The swing shaft of a sprue picker goes into its pedestal from behind, with its bearings already on it. Design the part that closes the hub and keeps the rear bearing in.

- Hub: flat rear face of 95 mm diameter, bore 72 mm, four M4 threads 11 mm deep at ±29.7 mm in both directions from the axis.
- The bearing is a 6207-2RS, with its own seals. Its outer ring, 72 mm, lies 4 mm below the hub face. It needs 0.2 mm of end float.
- A locknut of 52 mm diameter turns with the shaft, from 4 mm below the face to 4 mm above it.
- A crank turns 38 mm behind the hub face.
- When the picker's carriage hits its stop, the shaft thrusts rearward with up to 520 N.
- Surroundings: oil mist and plastic dust.

This is a ring with one job, so it is turned from thick 6061 tube, which leaves little metal to bore out, then drilled and powder coated. The spigot and the flange's underside are masked: a coat of 0.06 to 0.1 mm would bring the spigot to at least 72.02 mm, too big for the bore.

A spigot of 71.9 mm centres it in the 72 mm bore. It reaches in 3.8 mm, which leaves the 0.2 mm of float before the bearing ring, 4 mm down. The bore is 60 mm, so the turning locknut has 4 mm of room all round, and a land about 5.5 mm wide remains to meet the outer ring. That gap stays open, since the bearing's own seals keep out oil mist and dust.

The flange covers the whole 95 mm hub face and is 7 mm thick. Four M4 screws share the 520 N thrust, 130 N each, which is light work for them. An M4 x 16 screw then has 9 mm in the hub's thread.

A collar, 72 mm outside, rises to 11 mm above the hub face. The locknut ends at 4 mm, within the flange, and doesn't need the collar round it. The collar leads oil that runs down the flange round the bore, and leaves the screw heads free outside it. The crank stays 27 mm away.

The model, in build123d:

```python
"""Bearing cap."""

import math
from build123d import *

X, Y, Z = Vector(1, 0, 0), Vector(0, 1, 0), Vector(0, 0, 1)
CUT = Mode.SUBTRACT
CLEAR = {3: 3.4, 4: 4.5, 5: 5.5, 6: 6.6, 8: 9, 10: 11, 16: 17.5}
CAP_HEAD = {3: 5.5, 4: 7, 5: 8.5, 6: 10, 8: 13, 10: 16, 12: 18}
END_FLOAT = 0.2  # of each pair of ball bearings
CAP_SCREWS = [(a * 29.7, b * 29.7) for a in (-1, 1) for b in (-1, 1)]
HOLES = []  # the hole table: the screw holes enter it as they are modelled, the 60 mm bore does not


def outline(*corners):
    """A sketch through corners (u, v) or (u, v, radius)."""
    points, runs = [Vector(c[0], c[1]) for c in corners], []
    for k, corner in enumerate(corners):
        p = points[k]
        if len(corner) < 3 or not corner[2]:
            runs.append([p])
            continue
        a, b = (points[k - 1] - p).normalized(), (points[(k + 1) % len(points)] - p).normalized()
        half = math.acos(a.dot(b)) / 2
        back = corner[2] / math.tan(half)
        runs.append([p + a * back, p + (a + b).normalized() * corner[2] * (1 / math.sin(half) - 1), p + b * back])
    edges = []
    for run, following in zip(runs, runs[1:] + runs[:1]):
        if len(run) == 3:
            edges.append(Edge.make_three_point_arc(*run))
        if (following[0] - run[-1]).length > 1e-6:
            edges.append(Edge.make_line(run[-1], following[0]))
    return Face(Wire(edges))


def on(axis, level, sketch):
    """A sketch laid across an axis: its (u, v) are (y, z) across X, (x, z) across Y and (x, y) across Z."""
    plane = Plane.YZ.offset(level) if axis == X else Plane.XZ.offset(-level) if axis == Y else Plane.XY.offset(level)
    return sketch.moved(plane.location)


def spun(profile, at=(0, 0, 0), way=Z):
    """The solid of a closed profile of (diameter, distance) about an axis."""
    face = on(Y, 0, outline(*[(c[0] / 2, *c[1:]) for c in profile]))
    return Solid.revolve(face, 360, Axis.Z).moved(Plane(at, z_dir=way).location)


def turned(*profile, at=(0, 0, 0), way=Z, mode=Mode.ADD):
    """A solid round feature through (diameter, distance) points."""
    ends = [(0, c[1]) for c in (profile[-1], profile[0]) if c[0]]
    add(spun([*profile, *ends], at, way), mode=mode)


def sink(kind, points, way, profile, **sizes):
    HOLES.extend(dict(kind=kind, at=tuple(p), way=tuple(way), **sizes) for p in points)
    add([spun([(0, profile[0][1]), *profile], p, way) for p in points], mode=CUT)


def drilled(points, way, d, depth, blind=False, countersink=0):
    mouth = [(countersink, 0), (d, (countersink - d) / 2)] if countersink else [(d, 0)]
    sink("drill", points, way, [*mouth, (d, depth), (0, depth + 0.3 * d * blind)], d=d, depth=depth, blind=blind, countersink=countersink)


def counterbored(points, way, d, depth):
    sink("counterbore", points, way, [(d, 0), (d, depth), (0, depth)], d=d, depth=depth, blind=True)


def screw_holes(points, way, size, depth, sunk=0):
    """Clearance holes for cap screws, their heads sunk so deep."""
    if sunk:
        counterbored(points, way, CAP_HEAD[size] + 1, sunk)
    drilled([Vector(p) + way * sunk for p in points], way, CLEAR[size], depth - sunk)


BEARING_CAP, BEARING_CAP_BORE, BEARING_CAP_T = [(70.9, END_FLOAT - 4), (71.9, END_FLOAT - 3.5), (71.9, 0), (95, 0), (95, 6), (93, 7), (72, 7), (72, 10), (70, 11)], 60, 7

with BuildPart() as part:
    turned(*BEARING_CAP)
    Cylinder(BEARING_CAP_BORE / 2, 40, mode=CUT)
    screw_holes([(x, y, BEARING_CAP_T) for x, y in CAP_SCREWS], -Z, 4, BEARING_CAP_T)

result = part.part
```
